House a motor-driven rotary selector valve; 1,200 a year. Measure x from the gearhead's face along the axis, z up, y left.

The gearhead has a 22 mm pilot, 2 long, an 8 mm shaft and four M3 threads at y, z ±9.9. A 16 mm thrust bearing sits at x 6. The rotor and seal turn from there to x 42, at most 32 across. The port plate's flange sits at x 44 on four M3 screws at y, z ±17, with a 33.9 mm spigot 2 long. Springs push bearing and port plate apart with 150 N.

An optical switch on a face at x 10 reaches down over a disc at x 20; its screws are at y ±9, z 23. A set screw at x 15 is tightened from above. The valve hangs on a side plate at y 22, by M4 screws at x 9 and 19, z −15. The seal may weep salt water at x 42, which must not reach the motor.

Gearhead, bearing and port plate must share one axis, so I mill a single block of 6061, 44 mm square and 44 long, and anodise it. The 34 mm bore is cut from the port side and locates the spigot with 0.1 mm of play. The 22 mm pilot is then cut from behind, 2.5 deep, which leaves 3.5 mm of wall behind the thrust bearing for its 150 N.

The rear 10 mm stands 7 mm higher than the rest and carries the switch's threads. In front of it a window, from x 10 to 27, opens the top for the switch and for a key to the set screw.

The wall beside the bore is only 5 mm thick. At z −15 the bore curves away, so the M4 threads can be 6.5 deep without breaking through. A 4.5 mm hole under the seal lets a leak drip out before it can run back to the gearhead.

CAD program (FreeCAD, mm):

```python
"""Valve housing."""

import math
import FreeCAD as App
import Part
from FreeCAD import Vector

SWITCH_EARS = 9
SWITCH_BEAM = 9
VALVE_HALF = 22
VALVE_L = 44
VALVE_BORE = 34
GEAR_SCREWS = [(s * 9.9, t * 9.9) for s in (-1, 1) for t in (-1, 1)]
STATOR_SCREWS = [(s * 17, t * 17) for s in (-1, 1) for t in (-1, 1)]
ENCODER_R = 14
VALVE_MOUNT = [(9, -15), (19, -15)]
VALVE_SWITCH_Z = ENCODER_R + SWITCH_BEAM
THREAD = {2.5: 0.45, 3: 0.5, 4: 0.7, 5: 0.8, 6: 1.0}  # pitches
CLEAR = {2.5: 2.9, 3: 3.4, 4: 4.5}
AXES = {"x": Vector(1, 0, 0), "y": Vector(0, 1, 0), "z": Vector(0, 0, 1)}


def box(x, y, z):
    return Part.makeBox(x[1] - x[0], y[1] - y[0], z[1] - z[0], Vector(x[0], y[0], z[0]))


def oblong(x, y, z, radius):
    """A box with its edges along x rounded."""
    block = box(x, y, z)
    return block.makeFillet(radius, [e for e in block.Edges if e.BoundBox.XLength > 1])


def holes(axis, start, end, centres, d):
    """Cylinders along an axis. Their centres are y, z for "x"; x, z for "y"; x, y for "z"."""
    direction = AXES[axis] * math.copysign(1, end - start)
    cylinders = []
    for u, v in centres:
        base = {"x": Vector(start, u, v), "y": Vector(u, start, v), "z": Vector(u, v, start)}[axis]
        cylinders.append(Part.makeCylinder(d / 2, abs(end - start), base, direction))
    return cylinders


def tapped(axis, face, depth, centres, d):
    """Blind threads from a face; the tap drill goes three pitches further."""
    return (holes(axis, face, face + depth, centres, d)
            + holes(axis, face, face + depth + math.copysign(3 * THREAD[d], depth), centres, d - THREAD[d]))


MOTOR_WALL, SWITCH_WALL = 6, 10
SEAL_X = (38, VALVE_L - 2)
VALVE_SWITCH_SCREWS = [(s * SWITCH_EARS, VALVE_SWITCH_Z) for s in (-1, 1)]
VALVE_WINDOW = (SWITCH_WALL, SWITCH_WALL + 17)

h = VALVE_HALF
housing = oblong((0, VALVE_L), (-h, h), (-h, h), 1)
housing = housing.fuse(oblong((0, SWITCH_WALL), (-h, h), (-h, h + 7), 1)).removeSplitter()
housing = housing.cut(box(VALVE_WINDOW, (-h, h), (6, h)))

cuts = holes("x", MOTOR_WALL, VALVE_L, [(0, 0)], VALVE_BORE)
cuts += holes("x", 0, 2.5, [(0, 0)], 22)
cuts += holes("x", 0, MOTOR_WALL, [(0, 0)], 9)
cuts += holes("x", 0, MOTOR_WALL, GEAR_SCREWS, CLEAR[3])
cuts += holes("x", 0, SWITCH_WALL, VALVE_SWITCH_SCREWS, 3)
cuts += holes("z", -h, -VALVE_BORE / 2 + 1, [(SEAL_X[0], 0)], CLEAR[4])  # what the seal weeps drips out here, clear of the gearhead
cuts += tapped("x", VALVE_L, -7, STATOR_SCREWS, 3)
cuts += tapped("y", h, -6.5, VALVE_MOUNT, 4)
for cylinder in cuts:
    housing = housing.cut(cylinder)

result = housing.removeSplitter()
Part.show(result)
```
